Close the rod end of an air cylinder that lifts loads at 7 bar, 8 at most. Datum: the cylinder's axis and the head's outer face.

- Barrel: 125 mm bore, 132 mm outside, with its end face 18 mm inward from the datum. Seal it with a 119 × 3 O-ring.
- Rod: 25 mm. It runs in a bronze bush, 33 mm outside and 20 long, and is sealed by a lip seal 25 × 33 × 6.
- A flat steel plate lies against the outer face and is pulled on by tie rods outside the barrel. It has a 28 mm hole for the rod and a 24 mm hole, 34 mm across and 34 mm down from the axis, for a G1/4 valve that screws into the head.
- Piston: it stops on the head with a rubber ring, 76 mm outside, 35 mm inward from the datum. The ring mustn't cover the air port.

We need 150 a year.

At 8 bar the air pushes the head outward with 9.4 kN, but the steel plate backs its face. The head only has to seal and guide, so I turn it from 6061 aluminium.

An 18 mm thick rim of 132 mm takes the barrel's end. A spigot of 124.8 mm enters the bore for 17 mm and carries the O-ring. Its groove leaves 2.4 mm for the 3 mm cord, a squeeze of 20%.

The rod's bore is 33 mm for the first 26 mm, then 26 mm. The lip seal goes in first, against the shoulder, and the pressed bush keeps it there. The plate's 28 mm hole is smaller than the bush, so the bush can't creep out.

The port is drilled right through at 11.8 mm, with a G1/4 thread 12 mm deep outside. It lies 48 mm from the axis, and its edge stays 4 mm outside the rubber ring.

The model, in CadQuery:

```python
"""Cylinder head."""

import cadquery as cq

G14 = 13.16
CORE = {G14: 11.8}
LIFT_BORE = 125
LIFT_TUBE = 132
LIFT_ROD = 25
LIFT_HEAD_RIM = 18
LIFT_HEAD_L = 35
LIFT_PORT = (-34, -34)
ROD_BUSH_D = 33
ROD_BUSH_L = 20
ROD_SEAL_T = 6
LIFT_SPIGOT_D = LIFT_BORE - 0.2
LIFT_RING_ROOT = LIFT_BORE - 4.8
LIFT_RING_W = 4
HEAD_RING_Z = 27


def groove(d, root, z, width):
    """The corners of a square groove about z, for the half section."""
    return [(d / 2, z - width / 2), (root / 2, z - width / 2), (root / 2, z + width / 2), (d / 2, z + width / 2)]


seat = ROD_BUSH_L + ROD_SEAL_T
half_section = [
    (ROD_BUSH_D / 2, 0.8),
    (ROD_BUSH_D / 2 + 0.8, 0),
    (LIFT_TUBE / 2 - 0.5, 0),
    (LIFT_TUBE / 2, 0.5),
    (LIFT_TUBE / 2, LIFT_HEAD_RIM),
    (LIFT_SPIGOT_D / 2, LIFT_HEAD_RIM),
    *groove(LIFT_SPIGOT_D, LIFT_RING_ROOT, HEAD_RING_Z, LIFT_RING_W),
    (LIFT_SPIGOT_D / 2, LIFT_HEAD_L - 1),
    (LIFT_SPIGOT_D / 2 - 1, LIFT_HEAD_L),
    ((LIFT_ROD + 1) / 2, LIFT_HEAD_L),
    ((LIFT_ROD + 1) / 2, seat),
    (ROD_BUSH_D / 2, seat),
]

piece = cq.Workplane("XZ").polyline(half_section).close().revolve(360, (0, 0, 0), (0, 1, 0))

# The port: a core hole right through, opened up from below
port = cq.Workplane("XY").center(*LIFT_PORT)
piece = piece.cut(port.circle(CORE[G14] / 2).extrude(LIFT_HEAD_L))
piece = piece.cut(cq.Workplane("XY").center(*LIFT_PORT).circle(G14 / 2).extrude(12))

result = piece
```
